- Flat key for a small cam lock, turned by finger and thumb with up to 1.5 N m and carried on a key ring.
- Datum: the lock's face, where the key stops; depths run inward, widths from the blade's middle.
- Entry: slot 9.0 × 2.6 mm, then a keyway 8.9 × 2.6 mm, narrowing evenly to 8.6 × 2.3 mm at its end, at 17.6 mm.
- Wards: 0.6 mm thick, in two diagonally opposite corners, upper left and lower right seen from the front with the slot upright. Their fronts slope in from the keyway's edges at 0.4 mm to 2.0 mm off the middle at 3.2 mm; at the keyway's end they are 1.9 mm off it.
- Six plates, 0.8 mm thick, at 4.0 mm and every 2.1 mm after it. The blade must reach 3.4, 2.7, 2.0, 2.7, 2.7 and 2.0 mm either side of its middle there.
- Before the key enters, some plates leave only 0.8 mm free beside the middle. Its point must pass and then push them aside.
- A seventh plate, at 17.1 mm, holds the plug in the lock, and the key must not move it. It leaves 2.3 mm free on one side of the middle and more on the other.
- Works either way up.
- 400,000 a year, two to a lock.

Both edges carry the same cuts, and each face has a rebate along the opposite edge. Turned over, the key is the same, so it enters either way up.

It is blanked from 2.2 mm hard-rolled brass, cut to code and rebated in one clamping, then nickel plated. At 1.5 N m its shear stress is 1,500 / (0.28 × 8.7 × 2.2²), about 130 MPa; the rebates raise that to an estimated 220 MPa.

Each cut has a 1.2 mm flat, wider than the 0.8 mm plate, so a small error in depth doesn't matter. Ramps between neighbouring cuts rise 0.7 mm in 0.9 mm, about 38°. The point is 0.6 mm wide, which fits beside the plates, and ends at 17.4 mm, inside the keyway. Where it reaches the seventh plate, it is less than 1 mm either side of the middle, so it doesn't touch that plate.

The rebates are 0.6 mm deep and start 1.8 mm off the middle, 0.2 mm clear of the wards at the front and 0.1 mm at the last cut. The 24 × 19 mm bow gives the fingers leverage and has a slot for the ring.

The model, in OpenSCAD:

```openscad
/*
Key. x runs inward from the lock's face, where the shoulder stops.

FACE_Z, FIRST_Z and WAFER_Z, the places of the face and the plates, count from a plane 3.3 mm inside the face.
*/

$fn = 96;
eps = 0.01;

WARD_H = 0.6;
FACE_Z = -3.3;
FIRST_Z = 0.7;
WAFER_PITCH = 2.1;
CUTS = [["A", 3.4], ["B", 2.7], ["C", 2]];  // half width of the key at each depth of cut
CODE = "ABCBBC";
KEY_T = 2.2;
BLADE_W = 8.7;
SHANK_L = 2.2;
LAND = 1.2;
TIP_L = 2.3;
TIP_W = 0.6;
BOW_W = 24;
BOW_L = 19;
BOW_R = 4;
SHOULDER_W = 12;
SHOULDER_L = 4;
SHOULDER_R = 0.8;
NECK_R = 1.5;  // between bow and shoulder
RING_SLOT_W = 4;  // for the key ring
RING_SLOT_L = 10.5;
RING_SLOT_X = -17.5;
REBATE_Y = 1.8;  // for the wards
REBATE_X = 3.7;
REBATE_R = 3.5;
WAFER_Z = [for (i = [0 : len(CODE) - 1]) FIRST_Z + i * WAFER_PITCH];
BLADE_L = WAFER_Z[len(CODE) - 1] - FACE_Z + LAND / 2 + TIP_L;

// One edge of the blade, from inside the shoulder to the tip.
function key_edge(cuts) = concat(
    [[-SHOULDER_L / 2, BLADE_W / 2], [SHANK_L, BLADE_W / 2]],
    [for (i = [0 : len(cuts) - 1], side = [-1, 1])
        [WAFER_Z[i] - FACE_Z + side * LAND / 2, cuts[i]]],
    [[BLADE_L, TIP_W / 2]]
);

module rounded_rect(size, r) {
    offset(r = r)
        square([size.x - 2 * r, size.y - 2 * r], center = true);
}

module bow() {
    translate([-SHOULDER_L - BOW_L / 2, 0])
        rounded_rect([BOW_L, BOW_W], BOW_R);
}

module shoulder() {
    translate([-BOW_L / 4, 0])
        rounded_rect([BOW_L / 2, SHOULDER_W], SHOULDER_R);
}

module head() {
    offset(r = -NECK_R)
        offset(delta = NECK_R) {
            bow();
            shoulder();
        }
}

module blade() {
    edge = key_edge([for (i = search(CODE, CUTS)) CUTS[i][1]]);
    polygon(concat(
        [for (p = edge) [p.x, -p.y]],
        [for (i = [len(edge) - 1 : -1 : 0]) edge[i]]
    ));
}

module ring_slot() {
    hull()
        for (side = [-1, 1])
            translate([RING_SLOT_X, side * RING_SLOT_L / 2])
                circle(d = RING_SLOT_W);
}

// a rebate along one edge of each face, so that the key enters either way up
module rebate() {
    translate([BLADE_L, -REBATE_Y - REBATE_R, KEY_T / 2 - WARD_H])
        linear_extrude(WARD_H + eps)
            hull()
                for (side = [-1, 1])
                    translate([side * (BLADE_L - REBATE_X), 0])
                        circle(r = REBATE_R);
}

difference() {
    linear_extrude(KEY_T, center = true)
        difference() {
            union() {
                head();
                blade();
            }
            ring_slot();
        }
    rebate();
    rotate([180, 0, 0])
        rebate();
}
```
